- Keeps a copper fuse jaw pressed on its blade, with about 85 N on each side, also when the copper is hot.
- The jaw's two arms are 3 thick; with the blade in, their outer faces are 12 apart.
- Each arm has a 2.4 hole. The two holes share one axis, which is the datum.
- The arms' edges on the fuse side lie 5 from that axis, and an insulating wall stands 5.1 beyond them. Below the holes the arms spread to 42 overall.
- The copper strap's top face lies 27.5 below the axis.
- It is fitted by hand, by spreading it over the jaw, and must not fall off when the blade is out.
- 180,000 a year.

Hard stainless wire holds its force at temperatures where copper relaxes, and it can be formed without a press tool.

The spring is a flat open ring of 3 mm wire. Its two ends face each other and push on the arms, while the closed side lies 20 mm from them. Being flat, it can lean so that the closed side passes through the 5.1 mm space in front of the jaw.

At 85 N the closed side bends with 85 x 20 = 1.7 N·m, or 640 MPa in 3 mm wire, and about 720 MPa at the inside of the bows. Both bows have a generous 10 mm radius for that reason.

The ends are chamfered 1.1 mm to blunt points. They enter the 2.4 mm holes and seat on their rims, so the ring needs no other fixing.

With plain half-turn bows and its points 10.4 mm apart, the ring would not press at all: the points would just reach the rims when the arms are 12 mm apart. A force of 85 N spreads the ring by 1.9 mm (E = 190 GPa). Each bow is therefore bent 5.5° further in than a half turn, so that the free points stand 8.5 mm apart; on the jaw, with the blade in, they are spread to 10.4 mm, and the closed side then lies 20 mm from them.

The part in FreeCAD (millimetres):

```python
"""Jaw spring. An open ring of wire whose pointed ends squeeze the jaw."""

import FreeCAD as App
import Part
from FreeCAD import Vector

BLADE_T = 6
STRAP_T = 3
RING_D, RING_R, RING_END, RING_CHAMFER = 3, 10, 4, 1.1
RING_SEAT = 2.4
RING_TIP = BLADE_T / 2 + STRAP_T - (RING_SEAT - RING_D + 2 * RING_CHAMFER) / 2  # on the jaw, with the blade in
RING_SET = 5.5  # degrees that each bow is bent further in than a half turn (85 N)
RING_RUNS = [(RING_END, -180 - RING_SET), (2 * (RING_TIP + RING_END), -180 - RING_SET), (RING_END, 0)]


def bent(start, heading, runs, radius):
    """The middle line of a strip or wire that sets off along the heading."""
    z = Vector(0, 0, 1)
    at = Vector(*start)
    edges = []
    for straight, turn in runs:
        end = at + heading * straight
        edges.append(Part.LineSegment(at, end).toShape())
        at = end
        if turn:
            side = z.cross(heading) * (radius if turn > 0 else -radius)
            centre = at + side
            middle = centre + App.Rotation(z, turn / 2).multVec(at - centre)
            end = centre + App.Rotation(z, turn).multVec(at - centre)
            edges.append(Part.Arc(at, middle, end).toShape())
            at = end
            heading = App.Rotation(z, turn).multVec(heading)
    return Part.Wire(edges)


# the free ring: each end is turned inward about the centre of its bow
inward = App.Rotation(Vector(0, 0, 1), RING_SET)
away = inward.multVec(Vector(1, 0, 0))
free_tip = RING_TIP + RING_END + inward.multVec(Vector(-RING_END, RING_R, 0)).x
path = bent((free_tip, 0, 0), away, RING_RUNS, RING_R)
profile = Part.Wire(Part.makeCircle(RING_D / 2, Vector(free_tip, 0, 0), away))
spring = path.makePipeShell([profile], True, False)
tips = [e for e in spring.Edges if abs(abs(e.CenterOfMass.x) - free_tip) < 0.001]
spring = spring.makeChamfer(RING_CHAMFER, tips)

result = spring
Part.show(result)
```
